The outer segment of a finger is a metal plate, 4.8 mm thick, and needs a body round it that feels like a fingertip. Origin on the segment's joint, X outward, Y to the back of the hand. The plate has a hub of 10 mm radius at the joint, a 7 mm rounded bend at (31, -3.5), and an M2 thread right through at (20.5, -1.5). Behind the pad its back runs out to a corner like a fingernail, of 2 mm radius about (40.8, -4.2). A soft pad, 16 mm across, starts at (38.5, -13) and points 70 degrees down toward the palm; your part should end at its base. The first segment is 19.2 mm wide, with a round end of 9.6 mm radius about the joint, and the tip curls 80 degrees against it. Grip forces go through pad and plate. The next finger is 22 mm away. 240 a year, handled and knocked daily.

The plate carries the grip, so this only gives shape: a sintered PA12 body, dyed, 17 mm wide with 4 mm rounded edges. It ends square to the pad and is about 15 mm deep there. The pad stands some 1 mm proud at the back, and the cover's corners on the palm side stand up to 2 mm outside the pad's round base.

A slot follows the plate's outline with 0.3 mm of room, and 0.15 mm on each face. It is open at the back, so the cover slides on from the palm side. The plate's back edge stays bare, and its nail stands up to 2.9 mm proud of the cover. Toward the joint it is cut back on a slant and cleared round the hub at 10.2 mm radius, which frees the curl.

The slot's floor on the palm side is thinnest near (26, -9), where a sintered wall that is gripped and knocked needs about 1 mm. The hollow in the cover's outline there is centred 3 mm behind the pad's base, which leaves about 1.1 mm; 0.5 mm further back, it would leave only 0.65 mm.

One M2 x 8 screw holds it. The head sits 6 mm from the mid-plane in a 4.5 mm recess, and its tip ends 2 mm past the mid-plane, still inside the metal. A small boss fills the 0.15 mm gap under the screw, so the cover is clamped to the plate and not bent toward it. The boss is chamfered, so it rides over the plate's edge.

CAD program (CadQuery, mm):

```python
"""Tip cover."""

import math
import cadquery as cq

SEAM = 0.3  # room round a sintered piece


def polar(radius, angle):
    return radius * math.cos(math.radians(angle)), radius * math.sin(math.radians(angle))


SEGMENT_HALF, SEGMENT_HUB = 2.4, 10
TIP_HALF, TIP_SCREW, TIP_SCREW_SEAT = 8.5, (20.5, -1.5), 6
TIP_BOSS = 4
FINGER_BEND, FINGER_PAD = (31, -3.5), (38.5, -13, -70)  # the pad: its base, and the way it points
PAD_D = 16
TANG_HALF = 3
TANG_LENGTH = 10


def level(z):
    return cq.Workplane("XY", origin=(0, 0, z))


def belt(plane, *discs):
    """A wire along a taut line, anticlockwise round discs (x, y, radius); it passes inside those of negative radius."""
    spans = []
    for (x0, y0, r0), (x1, y1, r1) in zip(discs, discs[1:] + discs[:1]):
        spans.append(math.degrees(math.atan2(y1 - y0, x1 - x0) - math.asin((r1 - r0) / math.hypot(x1 - x0, y1 - y0))) - 90)
    wire = None
    for (x, y, r), came, goes in zip(discs, spans[-1:] + spans, spans):
        swept = (goes - came) % 360 if r > 0 else -((came - goes) % 360)
        start, mid, end = [(x + dx, y + dy) for dx, dy in (polar(r, came + swept * f) for f in (0, 0.5, 1))]
        wire = wire.lineTo(*start) if wire else plane.moveTo(*start)
        wire = wire.threePointArc(mid, end)
    return wire.close()


TAPPING_HOLE = 2.4
TAPPING_HEAD = 4.5


def from_pad(pad, along, across):
    """A point near a fingertip pad: along the way it points."""
    x, y, angle = pad
    (ax, ay), (bx, by) = polar(along, angle), polar(across, angle + 90)
    return x + ax + bx, y + ay + by


def tang(pad):
    return [(*from_pad(pad, TANG_LENGTH - 1, side * (TANG_HALF - 1)), 1) for side in (-1, 1)]


def segment_plan(plane, grow=0):
    discs = [(0, 0, SEGMENT_HUB), (13, -9.5, -4), (*from_pad(FINGER_PAD, -2, -TANG_HALF - 4), -4), *tang(FINGER_PAD),
             (*from_pad(FINGER_PAD, -2.5, TANG_HALF + 2.1), -2.1), (*from_pad(FINGER_PAD, -7.5, 5.2), 2), (*FINGER_BEND, 7)]
    return belt(plane, *[(x, y, r + grow) for x, y, r in discs])


def cover_screw_seat(body, x, y, core_half):
    """The screw clamps a boss inside the cover to the tapped metal core, and ends in that. The boss is chamfered, so that the cover slides on."""
    boss = cq.Solid.makeCone(TIP_BOSS / 2 + SEAM, TIP_BOSS / 2, SEAM, cq.Vector(x, y, -core_half - SEAM))
    outside = level(-TIP_HALF).center(x, y)
    return (
        body.union(cq.Workplane(obj=boss))
        .cut(outside.circle(TAPPING_HEAD / 2).extrude(TIP_HALF - TIP_SCREW_SEAT))
        .cut(outside.circle(TAPPING_HOLE / 2).extrude(TIP_HALF))
    )


def cut_off_at_pad(body, pad):
    corners = [from_pad(pad, along, across) for along, across in ((0, -10), (20, -10), (20, 12), (0, 12))]
    return body.cut(level(-10).polyline(corners).close().extrude(20))


r = PAD_D / 2
cover = (
    belt(level(-TIP_HALF), (0, 0, SEGMENT_HUB - 0.7), (*from_pad(FINGER_PAD, -3, -r - 5), -5),
         (*from_pad(FINGER_PAD, 5, 0), r), (FINGER_BEND[0] - 0.7, FINGER_BEND[1] - 0.4, 7.2))
    .extrude(2 * TIP_HALF)
    .faces("|Z").edges().fillet(4)
)
cover = cut_off_at_pad(cover, FINGER_PAD)

# room for the first segment
cover = cover.cut(level(-10).polyline([(-12, -20), (13.2, -20), (10.4, 2), (5, 11), (-12, 11)]).close().extrude(20))
cover = cover.cut(level(-10).circle(SEGMENT_HUB + 0.2).extrude(20))

slot_half = SEGMENT_HALF + SEAM / 2
cover = cover.cut(segment_plan(level(-slot_half), SEAM).extrude(2 * slot_half))
cover = cover.cut(
    level(-slot_half)
    .polyline([(0, 0), FINGER_BEND, from_pad(FINGER_PAD, 1, 0), (55, -10), (50, 15), (0, 15)])
    .close()
    .extrude(2 * slot_half)
)
cover = cover_screw_seat(cover, *TIP_SCREW, SEGMENT_HALF)

result = cover
```
